- One of four brackets on which a drone's liquid tank rests, each held on a landing leg.
- Datum: a point on the leg's axis; z up, x outward from the tank.
- Leg: 20 mm stock tube that leans 21.5 degrees, its foot outward. The bracket slides up it at assembly.
- Tank: a brass insert with a 12 mm flange facing down at x = -48.7, z = 6, threaded M5. The moulded tank's inserts may be 1.5 mm off either way along x.
- The recess round the insert is 44 mm wide.
- Load: a quarter of 24.8 kg at 3 g, so 182 N downward at the insert.
- The leg may not be drilled here.
- Spray chemicals and washing.
- 800 a year.

The leg leans while the tank's face is level, so the bracket's bore must be tilted. Milling it from 6061-T6 flat bar and boring it at 21.5 degrees does this without special tooling.

The body is 12 mm thick. The tilted bore takes more room along x, so the body is an oval, 34 x 26 mm. The bore is 20.3 mm, to slide over stock tube. A 2 mm slit and one M3 screw close it on the leg, so nothing has to be drilled.

A tab 16 mm wide and 6 mm thick reaches under the tank, which rests on it; the M5 screw only keeps it there. At the tab's root the load makes 182 N x 27.7 mm = 5 N·m, or 52 MPa. An 8.5 x 5.5 mm slot gives the screw 1.5 mm each way for the tank's error.

Only friction stops the bracket from sliding down the leg, so its grip must be proved by a pull test.

The model, in build123d:

```python
"""Tank bracket."""

from functools import cache
from math import radians, tan
from build123d import *

CLEAR = {3: 3.4, 4: 4.5, 5: 5.5}
LUG_HALF = 7
SLIT = 2
FOOT_FILLET = 3.1
LEG_LEAN = 21.5
SKID_X = 363
SKID_Z = 23
BRACKET_Z = 400
BRACKET_H, BRACKET_TAB, BRACKET_W, BRACKET_OVAL, BRACKET_LUG, BRACKET_SCREW = 12, (16, 6), 26, 34, 22, 17.5
BRACKET_BORE = 20.3  # slides over stock tube; its screw closes it
HANGER_SLOT = 8.5  # takes up the tank's shrinkage
HANGER_X = 169
FLANGE_T = 2
LEAN = radians(LEG_LEAN)
BRACKET_MID = BRACKET_Z - FLANGE_T - BRACKET_H / 2
BRACKET_X = SKID_X - (BRACKET_MID - SKID_Z) * tan(LEAN)


def rod(d, a, b):
    return Solid.make_cylinder(d / 2, (Vector(b) - Vector(a)).length, Plane(origin=a, z_dir=Vector(b) - Vector(a)))


def block(x, y, z):
    """A box between the pairs of limits."""
    return Solid.make_box(x[1] - x[0], y[1] - y[0], z[1] - z[0], Plane(origin=(x[0], y[0], z[0])))


def clamp_hole(x, z):
    """Across a slit lug: clear in the near half, tapped M3 in the far half."""
    return [rod(CLEAR[3], (x, -LUG_HALF, z), (x, 0, z)), rod(3, (x, 0, z), (x, LUG_HALF, z))]


LEG_AXIS = Rot(0, 180 - LEG_LEAN, 0)  # z runs down the leg


def bracket_outline():
    """From above, about the leg's axis: the tab points to -x, the clamp lug to +y."""
    reach = BRACKET_X - HANGER_X
    with BuildSketch() as outline:
        SlotOverall(BRACKET_OVAL, BRACKET_W)
        with Locations((-reach / 2, 0)):
            SlotCenterToCenter(reach, BRACKET_TAB[0])
        Rectangle(2 * LUG_HALF, BRACKET_LUG, align=(Align.CENTER, Align.MIN))
        fillet([v for v in outline.vertices() if LUG_HALF - 1 < abs(v.X) < BRACKET_OVAL / 2 and 1 < abs(v.Y) < BRACKET_W / 2], FOOT_FILLET)
    return outline.sketch


@cache
def make_tank_bracket():
    with BuildPart() as bracket:
        extrude(bracket_outline(), amount=BRACKET_H / 2, both=True)
        add(block((-BRACKET_X, -BRACKET_OVAL / 2 - 4), (-BRACKET_W, BRACKET_W), (-BRACKET_H, BRACKET_H / 2 - BRACKET_TAB[1])), mode=Mode.SUBTRACT)
        with Locations(LEG_AXIS):
            Cylinder(BRACKET_BORE / 2, 3 * BRACKET_H, mode=Mode.SUBTRACT)
        add(block((-SLIT / 2, SLIT / 2), (0, BRACKET_LUG), (-BRACKET_H, BRACKET_H)), mode=Mode.SUBTRACT)
        add(clamp_hole(BRACKET_SCREW, 0), rotation=(0, 0, 90), mode=Mode.SUBTRACT)
        with BuildSketch(), Locations((HANGER_X - BRACKET_X, 0)):
            SlotOverall(HANGER_SLOT, CLEAR[5])
        extrude(amount=BRACKET_H, mode=Mode.SUBTRACT)
    return bracket.part


result = make_tank_bracket()
```
